Please design the hub of a robot cleaner's drive wheel. Take z = 0 at the wheel's inner face, with z growing toward the gear arm that drives it.

The steel axle comes through from the inner face. Its head is 7 mm across and lies at z 0.1 to 1.3; a 6 mm knurled length follows to z 12.8, then a thinner journal. The arm's bearing boss, 13 mm across, reaches in to z 13, and the arm's flat face stands at z 20.

A soft tyre goes round the hub, 68 mm outside, 18.5 wide and 4 mm thick with its tread. The wheel carries 18 N and up to 0.6 N m. The inner face shows from below and meets dust, hair and damp. Two per robot, 200,000 a year.

The torque has to pass from a 6 mm knurl to a 60 mm rim, and the arm's boss needs room inside. So the hub is a cup, closed toward the robot's middle and open toward the arm.

I mould it in ABS, which a suitable soft TPE bonds to. The web is 2 to 2.4 mm thick and the rim 2.2 mm. Six ribs of 1.4 mm tie the rim to an 11 mm boss; they stop at z 9, 4 mm short of the arm's boss.

The bore is 5.92 mm and grips over 5.7 mm of the knurl; beyond that it is relieved to ease pressing. At 0.6 N m the knurl pushes with 0.6 / 0.003 = 200 N, or 1.9 MPa over the gripped surface. A 7.6 mm recess takes the axle's head. The hub's boss ends at z 12.8, leaving 0.2 mm to the arm.

The part in CadQuery (millimetres):

```python
"""Hub."""

import math
import cadquery as cq

DRAFT, LEAST_DRAFT = 1.0, 0.6
PRESS = 0.08
OUTPUT_FACE = 4.4
TYRE_WIDTH = 18.5
HUB_D = 60

AXLE_STEPS = [(7, 1.2), (6, 11.5), (4.95, 19.8), (4, OUTPUT_FACE)]  # head, knurl in the hub, journal, knurl in the gear: diameter and length
HUB_FACE = 0.8  # how far the hub's face lies inside the tyre's edge


def make_hub():
    boss_top = AXLE_STEPS[0][1] + AXLE_STEPS[1][1] + 0.1
    head_r = (AXLE_STEPS[0][0] + 0.6) / 2
    head_top = AXLE_STEPS[0][1] + 0.1
    bore_r = (AXLE_STEPS[1][0] - PRESS) / 2
    lead_r = (AXLE_STEPS[1][0] + 0.4) / 2
    pocket_r = (HUB_D - 4.4) / 2
    boss_r = 11 / 2
    floor = 2.8
    slope = math.tan(math.radians(DRAFT))

    # corners (r, z), from the head's recess out over the rim and back down the bore
    hub = (
        cq.Workplane("XZ")
        .polyline([
            (head_r, 0.4),
            (8, 0.4),
            (HUB_D / 2 - 0.3, HUB_FACE),
            (HUB_D / 2, TYRE_WIDTH),
            (pocket_r, TYRE_WIDTH),
            (pocket_r - (TYRE_WIDTH - floor) * slope, floor),
            (boss_r - (floor - 2) * slope, floor),
            (boss_r - (boss_top - 2) * slope, boss_top),
            (lead_r, boss_top),
            (lead_r - (boss_top - 7) * slope, 7),
            (bore_r, 7),
            (bore_r, head_top),
            (head_r, head_top),
        ])
        .close()
        .revolve(360, (0, 0, 0), (0, 1, 0))
    )

    # six ribs from the boss into the rim
    x0, x1 = 4.5, HUB_D / 2 - 1.6
    ribs = (
        cq.Workplane("XY", origin=(0, 0, 2))
        .polarArray((x0 + x1) / 2, 0, 360, 6)
        .rect(x1 - x0, 1.4)
        .extrude(9 - 2, taper=LEAST_DRAFT)
    )
    return hub.union(ribs)


result = make_hub()
```
